Between a bearing cheek and a worm gearbox sits a part that carries the gearbox and lets the shaft through it be locked from the rear once it is set. Taking the shaft's axis and the cheek's outer face as datum, the cheek has a recess 68.1 mm wide and 3 mm deep and passes two M8 screws, 30 mm below the axis and 30 mm to either side; the shaft's 59.95 mm journal ends 21.5 mm out; and the gearbox has a 70 mm spigot 2.5 mm long and four M8 threads on a circle of 85 mm at 45°. Only the lower two screws may enter the cheek, whose upper half is highly loaded by the journal. Turning the shaft takes an estimated 60 N m, and 120 parts are made a year.

Two round fits on one axis decide the process: the collar is turned from a C45 slug, 110 mm across, and finished on the mill.

A spigot of 68 × 2.5 mm centres it in the cheek without touching bottom, and a recess of 70.1 × 3 mm centres the gearbox. At 25 mm thick, the collar holds the gearbox's spigot 1 mm clear of the journal's end. The 60.5 mm bore clears the journal all round, so none of the beam's load reaches the collar.

All four M8 holes are counterbored 10 mm deep from the cheek's side. The upper screws end there with their heads hidden, and the lower ones run on through from the cheek. Turning the shaft loads those two with only 60 N m / (2 × 42.5 mm) = 0.7 kN each.

An M12 thread for the lock screw comes in from the rear, 11 mm from the cheek, where it meets the journal at about half its length in the collar. A flat 2 mm deep gives the drill a square start.

The model, in build123d:

```python
"""Lock collar. Centred in the outer cheek and held by the gearbox's lower screws; the lock screw comes in from +x."""

from math import cos, radians, sin
from build123d import *

RIGHT = (1, 0, 0)
UP = (0, 0, 1)
RUN = 0.05
CLEAR = {3: 3.4, 4: 4.5, 5: 5.5, 6: 6.6, 8: 9, 10: 11, 12: 13.5, 16: 17.5, 20: 22}
CBORE = {5: 10, 6: 11, 8: 15, 10: 18, 12: 20, 16: 26}
JOURNAL_D = 60
WORM_SPIGOT = 70
WORM_RECESS = 3
COLLAR_D, COLLAR_T, COLLAR_BORE, COLLAR_SPIGOT, COLLAR_SINK = 110, 25, JOURNAL_D + 0.5, 68, 10  # a collar takes lock screw and upper gearbox screws, so that the cheek's eye stays whole
WORM_SCREWS = [(42.5 * cos(radians(a)), 42.5 * sin(radians(a))) for a in (45, 135, 225, 315)]
LOCK_Z = 11
LOCK_FLAT = COLLAR_D / 2 - 2


def at(point, way=UP, across=None):
    """A place whose z points along way, and whose x along across."""
    return Plane(point, x_dir=across, z_dir=way).location


def both(size):
    return (-size / 2, size / 2)


def outline(plane, corners):
    """A polygon on a plane; a third number rounds that corner."""
    points = [c[:2] for c in corners]
    clockwise = sum(a[0] * b[1] - a[1] * b[0] for a, b in zip(points, points[1:] + points[:1])) < 0
    with BuildSketch(plane) as shape:
        Polygon(*(points[::-1] if clockwise else points), align=None)
        for u, v, r in (c for c in corners if len(c) == 3):
            fillet(shape.vertices().sort_by_distance((u, v, 0))[0], r)
    return shape.sketch


def block(x, y, z, mode=Mode.ADD):
    with Locations((min(x), min(y), min(z))):
        Box(abs(x[1] - x[0]), abs(y[1] - y[0]), abs(z[1] - z[0]), align=Align.MIN, mode=mode)


def pocket(x, y, z):
    block(x, y, z, Mode.SUBTRACT)


def boss(d, places, way, length, mode=Mode.ADD):
    with Locations(*[at(p, way) for p in places]):
        Cylinder(d / 2, length, align=(Align.CENTER, Align.CENTER, Align.MIN), mode=mode)


def drill(d, places, way, depth):
    boss(d, places, way, depth, Mode.SUBTRACT)


def counterbore(screw, places, way, depth, sink):
    drill(CLEAR[screw], places, way, depth)
    drill(CBORE[screw], places, way, sink)


def turn(profile, mode=Mode.ADD):
    """Revolves (radius, z) corners about z."""
    revolve(outline(Plane.XZ, profile), Axis.Z, mode=mode)


bore, spigot, recess, r = COLLAR_BORE / 2, COLLAR_SPIGOT / 2, WORM_SPIGOT / 2 + RUN, COLLAR_D / 2
with BuildPart() as p:
    turn([(bore, -WORM_RECESS + 0.5), (spigot, -WORM_RECESS + 0.5), (spigot, 0), (r - 1, 0), (r, 1), (r, COLLAR_T - 1), (r - 1, COLLAR_T),
          (recess, COLLAR_T), (recess, COLLAR_T - WORM_RECESS), (bore, COLLAR_T - WORM_RECESS)])  # side face of a worm gearbox 050: spigot 70, 4 x M8 on 85
    counterbore(8, [(x, y, 0) for x, y in WORM_SCREWS], UP, COLLAR_T, COLLAR_SINK)
    pocket((LOCK_FLAT, r), both(COLLAR_D), (0, COLLAR_T))
    drill(12, [(0, 0, LOCK_Z)], RIGHT, r)

result = p.part
```
